Operators watch and reach the buckets of an elevator through an opening 430 mm wide and 1,050 high in a flat steel panel. Design the clear door leaf that covers it. From the opening's middle, two hinges are screwed on 205 mm to the right, each with two M5 screws 30 mm apart, centred 345 mm below and 280 mm above. Their pins stand 228 mm to the right. Two quarter-turn latches with 19 mm necks sit 175 mm to the left, 370 mm below and 360 above. A safety tag takes two M4 screws 25 mm below the middle, 192 and 206 mm to the left. The buckets pass 78 mm behind the panel, and a person may lean on the door with 250 N. 200 a year.

The door has to be clear and must not shatter over food, so it is polycarbonate sheet. Thickness follows from the leaning load. Pressed in the middle of the opening, a 6 mm sheet resting on all four edges gives 17 mm at most, far from the buckets at 78 mm. A 4 mm sheet would have less than a third of the stiffness in bending.

The leaf is 460 x 1,290 mm. It laps the panel by 20 mm on the latch side and 10 mm on the hinge side, where it ends 3 mm short of the pins' line. Above and below it laps by more than 100 mm.

At this volume it is routed from flat sheet with the protective film left on, outline and holes in one set-up. All holes are plain: 5.5 mm for the hinges, 19.5 mm for the latches and 4.5 mm for the tag. The latch holes are 0.5 mm wider than the necks, because a 19 mm hole would leave no clearance, and a neck forced into polycarbonate can start a crack. The corners have a 6 mm radius.

The model, in build123d:

```python
"""Window. Its origin is on the back face's lower edge, 650 mm straight below the opening's middle; X points at the operator, Y to the right.
The heights in the constants are measured from the floor."""

from build123d import *

RIGHT = (1, 0, 0)
AFT = (0, 1, 0)
CLEAR = {4: 4.5, 5: 5.5, 6: 6.6, 8: 9, 10: 11, 12: 13, 14: 15, 16: 17}
SCREW_Y = 243
WINDOW_YS, WINDOW_ZS, WINDOW_T, WINDOW_R = (-235, 225), (720, 2010), 6, 6
HINGE_ZS = (1025, 1650)
HINGE_SCREWS = 30
HINGE_DOOR_Y = 205
WINDOW_LATCHES = {"lower window latch": (-175, 1000), "upper window latch": (-175, 1730)}
SENSOR_AT = (-24, -199, 1335)
SENSOR_SCREWS = [(-7, 10), (7, 10)]
LATCH_HOLE = 19.5  # clears the latches' 19 mm necks, which could crack the sheet if forced in


def facing(point, normal, along=None):
    """A place whose z is the normal and whose x runs along."""
    along = along or (RIGHT if abs(Vector(normal).X) < 1e-9 else AFT)
    return Plane(point, x_dir=along, z_dir=normal).location


def pair(pitch, across=False):
    return [(0, s * pitch / 2) if across else (s * pitch / 2, 0) for s in (-1, 1)]


HINGE_FRAME_SCREWS = [facing((0, SCREW_Y, z + dz), RIGHT) for z in HINGE_ZS for dz, _ in pair(HINGE_SCREWS)]
HINGE_DOOR_SCREWS = [Pos(0, HINGE_DOOR_Y - SCREW_Y, 0) * place for place in HINGE_FRAME_SCREWS]

(near, far), (bottom, top) = WINDOW_YS, WINDOW_ZS
with BuildPart() as window:
    with BuildSketch(Plane.YZ), Locations((0, -bottom)):
        with Locations(((near + far) / 2, (bottom + top) / 2)):
            RectangleRounded(far - near, top - bottom, WINDOW_R)
        with Locations(*[(p.position.Y, p.position.Z) for p in HINGE_DOOR_SCREWS]):
            Circle(CLEAR[5] / 2, mode=Mode.SUBTRACT)
        with Locations(*WINDOW_LATCHES.values()):
            Circle(LATCH_HOLE / 2, mode=Mode.SUBTRACT)
        with Locations(SENSOR_AT[1:]), Locations(*SENSOR_SCREWS):
            Circle(CLEAR[4] / 2, mode=Mode.SUBTRACT)
    extrude(amount=WINDOW_T)

result = window.part
```
